These sheets make up the 36 mm stator stack of an eight-pole servo motor that turns at 6,000 rpm and gives 5.1 Nm at peak. The rotor is 45.6 mm across. The aluminium housing is bored to 82 mm and must still grip the stack at 120 °C; a 4 mm pin comes in from the top (90 degrees) to a radius of 39.4 mm. Twelve coils of 73 turns of 0.56 mm wire, one round each tooth, are laid by a winding needle that needs a 2.2 mm lane. The motor has no fan, so iron loss has to be small. 4,000 stacks are needed a year.

Eight poles at 100 turns a second alternate the flux at 400 Hz, and eddy loss grows with the square of thickness. That calls for real electrical steel, M270-35A at 0.35 mm; 103 sheets make 36.05 mm. The numbers justify a progressive die.

The outside is 82.1 mm, 0.1 mm tight in the housing. Aluminium outgrows steel by about 0.00094 mm per degree on this diameter, so a fit measured at 20 °C grips up to some 126 °C. The 47 mm bore leaves an air gap of 0.7 mm.

The teeth are 6.5 mm wide with parallel flanks, so the flux meets the same section all the way along them. The yoke is 5 mm deep. Slot mouths of 2.4 mm let the needle through.

A notch 4.1 mm wide clears the pin. It lies behind a slot and leaves 3.4 mm of yoke there, a small local cost for a positive stop against turning.

The model, in build123d:

```python
"""Stator lamination."""

from math import cos, radians, sin
from build123d import *

DOWEL_D = 4
DOWEL_HOLE = 4.1
STATOR_D, STATOR_BORE, YOKE_D, SHOE_D = 82, 47, 72, 50.6
SLOTS, TOOTH_W, SLOT_MOUTH = 12, 6.5, 2.4
SLOT_ANGLE = 360 / SLOTS
STATOR_SHEET = 0.35
SHRINK_FIT = 0.1
STATOR_PIN_R = 39.4


def polar(radius, angle):
    return radius * cos(radians(angle)), radius * sin(radians(angle))


def slot_outline(inset=0, mouth=SLOT_MOUTH):
    """One stator slot on the x axis, between teeth with parallel flanks."""
    apex = (TOOTH_W / 2 + inset) / sin(radians(SLOT_ANGLE / 2))
    x, y = polar(STATOR_D, SLOT_ANGLE / 2)
    with BuildSketch() as slot:
        Circle(YOKE_D / 2 - inset)
        Circle(SHOE_D / 2 + inset, mode=Mode.SUBTRACT)
        Polygon((apex, 0), (apex + x, -y), (apex + x, y), align=None, mode=Mode.INTERSECT)
        if mouth:
            with Locations((SHOE_D / 2, 0)):
                Rectangle(6, mouth)
    return slot.sketch


with BuildPart() as sheet:  # electrical steel M270-35A to EN 10106, with bonding varnish
    with BuildSketch():
        Circle((STATOR_D + SHRINK_FIT) / 2)
        Circle(STATOR_BORE / 2, mode=Mode.SUBTRACT)
        with PolarLocations(0, SLOTS):
            add(slot_outline(), mode=Mode.SUBTRACT)
        with Locations((0, STATOR_PIN_R)):
            RectangleRounded(DOWEL_HOLE, DOWEL_D, 0.3, align=(Align.CENTER, Align.MIN), mode=Mode.SUBTRACT)
    extrude(amount=STATOR_SHEET)

result = sheet.part
```
